Inside a robot's body, 30 a year, one part carries arm, electronics and covers; x runs from the middle, y forward, z up from the floor plate that it stands on. The plate takes M5 screws at (±106, 4) and (±42, 26), and two 8 mm braces take M4 at (±116, 35) and, from behind, at x = ±116, z = 22 and 64. Leads come up through the plate at (±15, 21), in bushes whose 19 mm rims lie on it. Against the plane y = −12 stand the shoulder drive (M4 at x = −120 and −102, z = 307 and 360.5; 8 N m peak) and a 104 × 68 board centred at (x, z) = (8, 315), and behind it boards of 128 × 96 at (44, 191) and 56 × 85 at (−68, 159); two of 82 × 48 lie at (±67, 17) on the foot. A 140 × 70 battery passes through at z = 64, its tray screwed at (±104, 35 and 79), and covers screw on at (±114, 125), (±75, 265), (±91, 55), (−70, 279) and (104, 311).

Nearly all neighbours lie on one upright plane or on the floor, so one folded sheet serves them all. It is 2 mm 5052-H32, which bends without cracking at a 2 mm inner radius. The laser cuts every hole and window in the flat, and three folds make the foot and two side flanges.

The flanges give the stiffness. Beside the battery window, at the braces' upper screws, only 106 mm of the upright's 262 mm width is left. With its 24 mm deep flanges that section has a modulus of about 650 mm³, so the shoulder's 8 N m makes 12 MPa, or about 25 MPa if the side next to the shoulder takes it all. Flat sheet there would have 106 × 2² / 6 = 71 mm³ and see 113 MPa, and it would sway under the arm.

The foot's corner is stiffened by the two braces, so the bend isn't left to carry the moment alone. Smaller windows let leads pass between front and back. Holes of 4.2 mm take pressed-in standoffs and clinch nuts, since 2 mm of aluminium is too thin for good threads.

The part in FreeCAD (millimetres):

```python
"""Frame. Its z counts from the robot's own datum: the floor plate's top, z = 0 in the brief, lies at FLOOR_TOP = 213."""

import math

import FreeCAD as App
import Part
from FreeCAD import Vector

REAR_BOSSES = [(-114, 338), (114, 338), (-75, 478), (75, 478)]
FRONT_BOSSES = [(-91, 268), (91, 268)]
FRONT_WELLS = [(-70, 492), (104, 524)]  # the front cover's screw wells
WAIST_Z = 207
PILLARS = [(x, y) for x in (-42, 42) for y in (-26, 26)]
CABLE_HOLES = [(-15, 21), (15, 21)]
CABLE_HOLE_D = 16
FLOOR_T = 6
FLOOR_TOP = WAIST_Z + FLOOR_T
GUSSET_X = 116
FOOT_SCREWS, TOE_SCREWS = [(-106, 4), (106, 4)], [(-GUSSET_X, 35), (GUSSET_X, 35)]
GUSSET_SCREWS = [(x, z) for x in (-GUSSET_X, GUSSET_X) for z in (235, 277)]
FRAME_T, FRAME_BEND = 2, 2
SPINE_Y = -12  # front face of the frame's upright
SPINE_HALF, SPINE_TOP, FLANGE_Y, FLANGE_Z = 131, 580, -36, (232, 560)
FOOT_HALF, FOOT_Y = 121, 42
TRAY_SCREWS = [(x, z) for x in (-104, 104) for z in (248, 292)]
WHEEL_BOARD, WHEEL_BOARD_AT = (82, 48), [(-67, 17), (67, 17)]
ARM_BOARD, ARM_BOARD_AT = (104, 68), (8, 528)
POWER_BOARD, POWER_BOARD_AT = (128, 96), (44, 404)
COMPUTER = (85, 56)
COMPUTER_AT = (-68, 372)
BOARD_INSET = 4
SHOULDER_Z = 548
SHOULDER_X = -126
HOUSING_SCREWS = [(y, z) for y in (-28, 25.5) for z in (6, 24)]


def outline(*points):
    """A face with square corners; a third number rounds that corner."""
    corners = [Vector(p[0], p[1], 0) for p in points]
    turns = []
    for before, corner, after, point in zip(corners[-1:] + corners[:-1], corners, corners[1:] + corners[:1], points):
        r = point[2] if len(point) > 2 else 0
        back = (before - corner).normalize()
        ahead = (after - corner).normalize()
        middle = corner + (back + ahead) * (r * (1 - math.sqrt(0.5)))
        turns.append((r, corner + back * r, middle, corner + ahead * r))
    edges = []
    for (r, start, middle, end), following in zip(turns, turns[1:] + turns[:1]):
        if r:
            edges.append(Part.Arc(start, middle, end).toShape())
        edges.append(Part.LineSegment(end, following[1]).toShape())
    return Part.Face(Part.Wire(edges))


def rect(u0, u1, v0, v1, r=0, upper=None):
    """A rectangle with corner radius r, or r below and upper above."""
    upper = r if upper is None else upper
    return outline((u0, v0, r), (u1, v0, r), (u1, v1, upper), (u0, v1, upper))


def corners_of(size, centre=(0, 0)):
    """The screw holes of a board."""
    return [(centre[0] + a * (size[0] / 2 - BOARD_INSET), centre[1] + b * (size[1] / 2 - BOARD_INSET)) for a in (-1, 1) for b in (-1, 1)]


def plate(blank, cuts, windows=()):
    """A flat of the frame, lying on z = 0, with holes by diameter."""
    thickness = Vector(0, 0, FRAME_T)
    tools = [rect(*window, 5).extrude(thickness) for window in windows]
    for d, places in cuts.items():
        tools += [Part.makeCylinder(d / 2, FRAME_T, Vector(x, y, 0)) for x, y in places]
    return blank.extrude(thickness).cut(tools)


BEND = FRAME_BEND + FRAME_T
FRAME_WINDOWS = [(-38, -10, 323, 350), (20, 64, 456, 486), (-92, -26, 438, 469), (-26, 42, 506, 550), (68, 92, 500, 550), (-73.5, 73.5, 238.5, 315.5)]  # x0, x1, z0, z1
SPINE_POSTS = corners_of(ARM_BOARD, ARM_BOARD_AT), corners_of(POWER_BOARD, POWER_BOARD_AT) + corners_of(COMPUTER[::-1], COMPUTER_AT)  # standoffs to the front, to the rear
FOOT_POSTS = [p for at in WHEEL_BOARD_AT for p in corners_of(WHEEL_BOARD, at)]
SHOULDER_BOLTS = [(SHOULDER_X + z, SHOULDER_Z + y) for y, z in HOUSING_SCREWS]


def make_spine():
    """The flat of the frame's upright, between its bends."""
    edge, low = SPINE_HALF - BEND, FLOOR_TOP + BEND
    right = [(FOOT_HALF, low), (FOOT_HALF, FLANGE_Z[0], 2), (edge, FLANGE_Z[0]), (edge, FLANGE_Z[1]), (edge - 2, FLANGE_Z[1], 1), (edge - 2, SPINE_TOP, 5)]
    blank = outline(*right, *[(-x, *rest) for x, *rest in right[::-1]])
    flat = plate(blank, {3.4: REAR_BOSSES + FRONT_BOSSES, 4.2: SPINE_POSTS[0] + SPINE_POSTS[1] + TRAY_SCREWS + FRONT_WELLS, 4.5: SHOULDER_BOLTS + GUSSET_SCREWS}, FRAME_WINDOWS)
    upright = App.Placement(Vector(0, SPINE_Y, 0), App.Rotation(Vector(1, 0, 0), 90))
    return flat.transformed(upright.toMatrix())


def make_foot():
    blank = rect(-FOOT_HALF, FOOT_HALF, SPINE_Y - FRAME_T + BEND, FOOT_Y, 0, 4)
    flat = plate(blank, {5.5: FOOT_SCREWS + [p for p in PILLARS if p[1] > 0], 4.2: FOOT_POSTS, 4.5: TOE_SCREWS, CABLE_HOLE_D + 5: CABLE_HOLES})
    return flat.translated(Vector(0, 0, FLOOR_TOP))


def bend(start, axis, length, quarter):  # a quarter bend about an axis, kept inside the box quarter
    outer = Part.makeCylinder(BEND, length, start, axis)
    inner = Part.makeCylinder(FRAME_BEND, length, start, axis)
    return outer.cut(inner).common(quarter)


spine = make_spine()
foot = make_foot()
foot_bend = bend(
    Vector(-FOOT_HALF, SPINE_Y + FRAME_BEND, FLOOR_TOP + BEND),
    Vector(1, 0, 0),
    2 * FOOT_HALF,
    Part.makeBox(2 * FOOT_HALF, BEND, BEND, Vector(-FOOT_HALF, SPINE_Y - FRAME_T, FLOOR_TOP)),
)

flange_height = FLANGE_Z[1] - FLANGE_Z[0]
bend_start = Vector(SPINE_HALF - BEND, SPINE_Y - BEND, FLANGE_Z[0])
flange_bend = bend(bend_start, Vector(0, 0, 1), flange_height, Part.makeBox(BEND, BEND, flange_height, bend_start))
flange = Part.makeBox(FRAME_T, SPINE_Y - BEND - FLANGE_Y, flange_height, Vector(SPINE_HALF - FRAME_T, FLANGE_Y, FLANGE_Z[0]))
sides = [flange_bend, flange]
sides += [s.mirror(Vector(0, 0, 0), Vector(1, 0, 0)) for s in sides]

result = spine.multiFuse([foot_bend, foot] + sides).removeSplitter()
Part.show(result)
```
